We need the right side of the hood over the cart's battery and hydraulics. Positions are given as distance behind the front axle, then height above the floor.

The hood's top is a bent sheet whose outside runs through 210/510, 380/632, 560/695, 790/720 and 1,020/690 mm. It ends 53 mm inboard of this side's outer face, and the bulkhead's upper corner is cut at 45° to match, so that slope must be closed too. The front sheet's ends are bent back 15°.

The side hangs outside a chassis wall that ends 430 mm up, on M6 screws at 290, 620 and 950, all 416 high. An oil filler 75 mm inside, at 935/387, must be reached by hand. A cover 350 × 160 mm, centred on 790/520, closes that access with M5 screws 163 mm either side of its centre. Rain and knocks; 200 a year.

I make the side and its slope from one 2 mm DC01 sheet, laser-cut and folded. Separate strips for the slope would double the long welds.

The top has four flats, so the slope is four flanges, each folded in by 45° along its own line. Small gaps at the fold ends keep neighbouring bends from tearing each other. The flange ends are mitred to follow each other and the bent-back front, then welded. If each flat stopped where its fold does, neighbouring flanges would stand up to 2.8 mm apart, which is more than the sheet is thick and too wide to weld cleanly. So at each of the three mitres between flanges, both flats run 1 mm past their folds. That leaves under 1 mm to weld, and the folds keep their gaps.

The lower edge is at 403 mm and overlaps the chassis wall by 27 mm, which sheds rain outside. Three 6.6 mm holes take the wall screws.

The access opening is 300 × 130 mm, wide enough for a hand to reach down to the filler, and the cover overlaps it all round. Two 6.4 mm holes hold pressed-in M5 nuts, since 2 mm sheet is too thin for a good thread.

The part in build123d (millimetres):

```python
"""Right hood side."""

from math import atan2, cos, degrees, dist, pi, radians, sin, sqrt, tan
from build123d import *

THICK_PLATE = 15
HEAVY_PLATE = 20
SHEET = 2
CORNER_ANGLE = 15  # the hood's front sheet is bent back by this at each end
HOOD_LINE = [(210, 510), (380, 632), (560, 695), (790, 720), (1020, 690)]
HOOD_FOOT = 403
HOOD_CHAMFER = 52
HOOD_SCREWS = [(y, 416) for y in (290, 620, 950)]
HATCH_AT = (790, 520)
HATCH_OPENING = (300, 130)
HATCH_SCREWS = [(-163, 0), (163, 0)]
CLINCH_HOLE = 6.4  # for an M5 nut
Z = Vector(0, 0, 1)


def polar(r, angle, centre=(0, 0)):
    return centre[0] + r * cos(radians(angle)), centre[1] + r * sin(radians(angle))


def moved(points, by):
    return [(x + by[0], y + by[1]) for x, y in points]


def bearing_of(a, b):
    return degrees(atan2(b[1] - a[1], b[0] - a[0]))


def upward(sides):
    face = Face(Wire(sides))
    return face if face.normal_at().Z > 0 else -face


def outline(*corners):
    """A sketch through corners (x, y) or (x, y, radius)."""
    points, turns = [Vector(*c[:2]) for c in corners], []
    for k, (corner, p) in enumerate(zip(corners, points)):
        a, b = (points[k - 1] - p).normalized(), (points[(k + 1) % len(points)] - p).normalized()
        r, half = corner[2] if len(corner) > 2 else 0, radians(a.get_angle(b)) / 2
        turns.append((p + a * (r / tan(half)), p + (a + b).normalized() * (r / sin(half) - r), p + b * (r / tan(half))) if r else (p,))
    sides = []
    for turn, following in zip(turns, turns[1:] + turns[:1]):
        if len(turn) == 3:
            sides.append(Edge.make_three_point_arc(*turn))
        if (turn[-1] - following[0]).length > 1e-6:
            sides.append(Edge.make_line(turn[-1], following[0]))
    return upward(sides)


def oblong(w, h, r=0, centre=(0, 0)):
    return outline(*[(centre[0] + sx * w / 2, centre[1] + sy * h / 2, r) for sx, sy in ((-1, -1), (1, -1), (1, 1), (-1, 1))])


def holes(d, *points):
    """Through holes along z."""
    with Locations(*[tuple(p) for p in points]):
        Hole(d / 2, 1000)


def window(sketch, depth=THICK_PLATE + HEAVY_PLATE):
    extrude(sketch, depth, both=True, mode=Mode.SUBTRACT)


CORNER_BACK = HOOD_CHAMFER * tan(radians(CORNER_ANGLE))
HOOD_CORNER = SHEET * tan(pi / 8)  # top and chamfer meet at their inner edges, for an outside weld

radius, relief = 2 * SHEET, 1
drop = HOOD_CHAMFER + radius * tan(pi / 8)  # from the top down to where the fold begins
slant = HOOD_CHAMFER * sqrt(2) - radius * tan(pi / 8) - HOOD_CORNER
ways = [bearing_of(a, b) for a, b in zip(HOOD_LINE, HOOD_LINE[1:])]
mitres = [tan(radians(ways[0])), *[tan(radians(a - b) / 2) for a, b in zip(ways, ways[1:])], 0]
leans = [(CORNER_BACK - SHEET * (1 - cos(radians(CORNER_ANGLE)))) / drop / cos(radians(ways[0])) - mitres[0], *mitres[1:]]
fold = [polar(drop * lean, way, polar(drop, way - 90, a)) for a, way, lean in zip(HOOD_LINE, ways + ways[-1:], leans)]
with BuildPart() as p:
    extrude(outline((fold[0][0], HOOD_FOOT), (fold[-1][0], HOOD_FOOT, 10), *fold[::-1]), -SHEET)
    for k, way in enumerate(ways):
        length, along = dist(fold[k], fold[k + 1]), Vector(*polar(1, way))
        edge = Location(Plane(fold[k], along, Z))
        start, end = (relief - 3 * leans[0] if k == 0 else relief), length - relief
        revolve(edge * (Plane.XZ * outline((start, -SHEET), (end, -SHEET), (end, 0), (start, 0))), Axis((*fold[k], -radius), -along), 45)
        flange = edge * Pos(0, 0, -radius) * Rot(-45, 0, 0) * Pos(0, 0, radius)
        rise = slant / sqrt(2)
        first, last = (start if k == 0 else 0), (end if k == len(ways) - 1 else length)  # at a mitre the flat runs past its fold, to leave a narrow weld
        extrude(flange * outline((first, 0), (last, 0), (last + rise * leans[k + 1], slant), (first - rise * leans[k], slant)), -SHEET)
    holes(6.6, *HOOD_SCREWS)
    window(oblong(*HATCH_OPENING, 12, HATCH_AT))  # to the oil filler
    holes(CLINCH_HOLE, *moved(HATCH_SCREWS, HATCH_AT))

result = p.part
```
